A tracked lifter carries its slewing boom on a square pedestal between two chassis rails, and this cross beam takes the pedestal's load to the rails. The rails' inner faces are 980 mm apart and the rails are 180 mm high, with outer corners rounded to 16 mm; a 15 mm floor plate in S355 lies on their tops, welded to them, to the beam and to the pedestal, and nothing may hang below them. One 320 mm wide side of the pedestal, with a 20 mm wall, stands over the beam's centreline at mid-span and brings up to 76 kN, up or down as the boom slews, in rain and mud; 120 beams are needed a year.

The load reverses with every slew, so the beam needs the same strength both ways and should use all of the height between floor and rail underside. I take a 180 × 100 mm hollow section with 8 mm walls in S355 and saw it square to 980 mm. Its ends then butt against the flat of the rails' inner faces and are welded all round. At the beam's top and bottom walls the rails' rounded corners leave a groove, 2 mm wide at its root and 16 mm at the surface; it is filled with weld and ground flush, so that the floor lies flat and nothing hangs below.

With 76 kN spread over the pedestal's 320 mm, the middle sees 76 × (0.98/4 − 0.32/8) = 15.6 kN m. The section modulus there is about 176 cm³ after the drain hole, so the stress is 89 MPa. The 100 mm width leaves 40 mm on either side of the 20 mm wall above, so a small error in placing the pedestal doesn't matter. That wall stands between the tube's sides, and the floor carries its load out to them: 76 000/320 = 238 N per mm across 100 mm bends the floor with 238 × (100/4 − 20/8) = 5 355 N mm per mm, which is 143 MPa in its 15 mm. For the upward load the floor must be welded to the beam along both top edges.

Welding closes both ends. One 8 mm hole in the middle of the underside vents the tube and lets condensation out.

The model, in CadQuery:

```python
"""Pedestal beam."""

import cadquery as cq

RAIL_H, RAIL_W, BEAM_WALL = 180, 100, 8
BAY_Z = 590


def hollow_section(a, b, wall, length):
    """EN 10219 rectangular hollow section."""
    bore = cq.Workplane("XY").box(a - 2 * wall, b - 2 * wall, length).edges("|Z").fillet(wall)
    return cq.Workplane("XY").box(a, b, length).edges("|Z").fillet(2 * wall).cut(bore)


width = RAIL_W
height = RAIL_H
length = 2 * (BAY_Z - RAIL_W)

tube = hollow_section(width, height, BEAM_WALL, length)
drain = cq.Workplane("XZ", origin=(0, -height / 2, 0)).circle(8 / 2).extrude(-height / 4)
tube = tube.cut(drain)  # vent and drain

result = tube
```
